A waterproof tabletop robot takes its charge through one hollow plastic leg: 5 V, 0.45 A at most. This part carries the current from a cradle's spring pin, outside, to a soldered wire in the dry interior. Each robot has two, so 40,000 a year.

Heights are from the table. The pin touches through a window in the leg, 2 mm wide and reaching from 4.8 to 8.0 mm. The leg is a column 11 mm across with a bore of about 6 mm, and the part runs up inside its wall. The leg's plastic is moulded round it up to the case floor, whose top is at 23.2 mm. The wire, 0.9 mm over its insulation, is soldered on next. Epoxy is poured last and covers the part to 25.8 mm; the soldered joint must stay clear above that.

The pin's end stays wet at times. Neither pulling the wire nor pressing the pin may shift the part.

A straight path from window to solder joint needs no bend, so a flat strip will do. It is blanked and pierced from 0.5 mm brass C260 in one compound die, then nickel-plated and gilt, because the bare end meets water and a spring pin. The nickel keeps the brass's zinc from creeping through the gold.

At 25 mm long it runs from 5.7 mm height to 30.7 mm, which leaves almost 5 mm above the epoxy for soldering. In the window it lies bare from 5.7 to 8.0 mm, and the pin must land there: the lowest 0.9 mm of the window shows only plastic. The width of 2.8 mm covers the 2 mm window with 0.4 mm to spare on each side, where the plastic holds its edges.

Four 0.8 mm holes lie on the centre line. Those 6 and 12 mm from the lower end fill with the leg's plastic and key the strip lengthwise. The one at 18.7 mm fills with epoxy. The last, at 23.6 mm, takes the wire. Beside a hole 1.0 mm² of brass is left, so 0.45 A is a light load. The corners have a radius of 0.4 mm.

CAD program (FreeCAD, mm):

```python
"""Charging contact, drawn lying flat: y runs up the leg from the lower end, which stands 5.7 above the table, and z points out toward the pin."""

import FreeCAD as App
import Part
from FreeCAD import Vector

CONTACT_W, CONTACT_T, CONTACT_L, CONTACT_CORNER_R, CONTACT_EYE_D = 2.8, 0.5, 25, 0.4, 0.8
CONTACT_HOLES = (6, 12, 18.7, CONTACT_L - CONTACT_W / 2)  # two key it into the case, one into the potting, and the last takes the lead

contact = Part.makeBox(CONTACT_W, CONTACT_L, CONTACT_T, Vector(-CONTACT_W / 2, 0, 0))
corners = [e for e in contact.Edges if abs(e.BoundBox.ZLength - CONTACT_T) < 0.01]
contact = contact.makeFillet(CONTACT_CORNER_R, corners)
holes = [Part.makeCylinder(CONTACT_EYE_D / 2, CONTACT_T + 2, Vector(0, y, -1)) for y in CONTACT_HOLES]
contact = contact.cut(holes)

result = contact
Part.show(result)
```
